Design the body of an electric motor, between a front flange and a rear shield 190 mm apart. Datum: the flange's rear face on the shaft axis, y up.

- Stator: 89.9 across, 100 long, starting 46 behind the datum, held by 0.05 of hot-cured adhesive all round. It must run true with both end pieces; the air gap is 0.6.
- Spigots, 8 long with O-rings: flange 86.93, shield 89.93.
- Flange holes for M5: (±28.5, ±41.5).
- Shield holes: M4 at (±28.5, ±43), M5 at (±41.5, ±28.5). All screws reach in up to 9.5.
- A 3 mm dowel at (0, −49.8) enters each end by 5.
- Outside: within a 106.7 square, leaving 17 mm driver paths along four screws on an 88.9 square. A label 21 wide goes on top.

The winding gives off about 30 W into still air; torque peaks at 7.5 N m. Yearly need: 400. Tools must pay back in two years.

At 400 a year an extrusion die pays back and a casting tool does not, so this is a length of 6063. It is bored right through in one chucking: 87 at the front, a 1.5 mm shoulder at 46 that stops the stator, then 90 to the rear. The stator's seat and both spigots thus share one axis. The 0.05 of adhesive lets the stator lie that far off its seat's axis, and the spigots' play of 0.07 lets each end piece lie 0.035 off: together 0.085, a seventh of the air gap. So a mandrel through the stator, centred in the bores for both spigots, must hold it true while the adhesive cures; that takes out most of the 0.05. The adhesive covers π × 90 × 100 = 28 300 mm² at 45 from the axis, so the peak torque shears it by only 7500 / (45 × 28 300) = 0.006 N/mm².

Corner channels of 9.45 radius about the mounting screws leave four faces 70 wide. Each face has grooves 4 wide at 13, 21 and 29 from its middle, which lengthen the outline from about 410 to 630 mm. In still air this adds little cooling, since grooves so narrow hold their air. What they save is metal: 4 × 2 × 4 × (3 + 6 + 6) = 480 mm² of section, or 0.25 kg over the length. The plain outline is enough for the winding: 0.41 × 0.19 = 0.078 m², painted black, gives off about 10 W/m²K, so 30 W warm it by about 38 K. The outer pairs are 6 deep and leave at least 6 mm of wall to the bore. The inner pair is 3 deep, because 6 would leave under 4 mm. Between the inner grooves' rounded edges stays a flat of 21 for the label.

The M5 threads are 12 deep and the M4 threads 11. Dowel holes are 3.2, since the spigots do the centring.

The model, in build123d:

```python
"""Motor housing."""

import math
from build123d import *

FRAME = 106.7  # NEMA 42 square
FACE_W = 70  # each ribbed face, between the corner channels
FLANGE_T = 12
HOUSING_L = 190
GROOVE_W, GROOVE_AT, RIB_R = 4, (13, 21, 29), 0.5
HOUSING_GROOVES = (3, 6, 6)
BOLT_SQUARE = 88.9
CHANNEL_R = (BOLT_SQUARE - FACE_W) / 2  # the channels are concentric with the bolts
LEAD_IN = 0.5  # depth of the lead-ins at the bore's ends, which are three times as long
TAP_DRILL = {2.5: 2.05, 3: 2.5, 4: 3.3, 5: 4.2}
PITCH = {2.5: 0.45, 3: 0.5, 4: 0.7, 5: 0.8}
CORNER_A, CORNER_B = 28.5, 41.5  # two screws flank each corner channel
END_SCREWS = [(sx * CORNER_A, sy * CORNER_B) for sx, sy in ((1, 1), (-1, 1), (-1, -1), (1, -1))]
TIE_SCREWS = [(sx * CORNER_B, sy * CORNER_A) for sx, sy in ((1, 1), (-1, 1), (-1, -1), (1, -1))]
PLATE_B = 43  # the shield's M4 screws stand further out
PLATE_SCREWS = [(x, math.copysign(PLATE_B, y)) for x, y in END_SCREWS]
END_THREAD, PLATE_THREAD = 12, 11  # depth of the M5 and M4 threads in the housing's ends
SEAT_D = 90
REGISTER_D = 87
DOWEL_AT = (0, -49.8)
DOWEL_SLIP = 3.2
DOWEL_DEPTH = 7
X_HOUSING = -FLANGE_T
X_STACK = -58


def drill_depth(size, thread):
    """The full diameter of a tap drill goes two pitches past the thread."""
    return thread + 2 * PITCH[size]


def tapped(size, thread):
    """A blind tapped hole down from z = 0: thread, tap drill and its point."""
    r, deep = TAP_DRILL[size] / 2, drill_depth(size, thread)
    with BuildPart(mode=Mode.PRIVATE) as hole:
        revolve(section([(0, 0), (size / 2, 0), (size / 2, -thread), (r, -thread), (r, -deep), (0, -deep - r * math.tan(math.radians(20)))]), Axis.Z)
    return hole.part


def drilled(d, deep):
    """A blind hole down from z = 0, with the drill's point."""
    with BuildPart(mode=Mode.PRIVATE) as hole:
        revolve(section([(0, 0), (d / 2, 0), (d / 2, -deep), (0, -deep - d / 2 * math.tan(math.radians(20)))]), Axis.Z)
    return hole.part


def section(points):
    """Half of a turned piece, as (radius, z)."""
    with BuildSketch(Plane.XZ, mode=Mode.PRIVATE) as half:
        Polygon(*points, align=None)
    return half.sketch


def facing(z, way):
    """The plane of an end face."""
    return Plane((0, 0, z), x_dir=(1, 0, 0), z_dir=(0, 0, way))


def body_outline(sides=(), top=()):
    """The square with its four corner channels, and grooves of the given depths."""
    with BuildSketch(mode=Mode.PRIVATE) as outline:
        Rectangle(FRAME, FACE_W)
        Rectangle(FACE_W, FRAME)
        fillet(outline.vertices().sort_by_distance((0, 0, 0))[:4], CHANNEL_R)
        for turn, depths in ((0, top), (90, sides), (180, sides), (270, sides)):
            for at, depth in zip(GROOVE_AT, depths):
                if depth:
                    with Locations(Rot(Z=turn)), Locations((-at, FRAME / 2), (at, FRAME / 2)):
                        Rectangle(GROOVE_W, 2 * depth, mode=Mode.SUBTRACT)
        fillet([v for v in outline.vertices() if max(abs(v.X), abs(v.Y)) > BOLT_SQUARE / 2 + 0.1], RIB_R)
    return outline.sketch


r, front, shoulder = SEAT_D / 2, REGISTER_D / 2, X_STACK - X_HOUSING
with BuildPart() as housing:
    extrude(body_outline(HOUSING_GROOVES, HOUSING_GROOVES), amount=HOUSING_L, dir=(0, 0, -1))
    revolve(section([(0, 0), (front + LEAD_IN, 0), (front, -3 * LEAD_IN), (front, shoulder), (r, shoulder),
                     (r, 3 * LEAD_IN - HOUSING_L), (r + LEAD_IN, -HOUSING_L), (0, -HOUSING_L)]), Axis.Z, mode=Mode.SUBTRACT)
    with Locations(*END_SCREWS):
        add(tapped(5, END_THREAD), mode=Mode.SUBTRACT)
    with Locations(facing(-HOUSING_L, -1)):
        with Locations(*TIE_SCREWS):
            add(tapped(5, END_THREAD), mode=Mode.SUBTRACT)
        with Locations(*PLATE_SCREWS):
            add(tapped(4, PLATE_THREAD), mode=Mode.SUBTRACT)
    with Locations(DOWEL_AT), Locations(Plane.XY, facing(-HOUSING_L, -1)):
        add(drilled(DOWEL_SLIP, DOWEL_DEPTH), mode=Mode.SUBTRACT)

result = housing.part
```
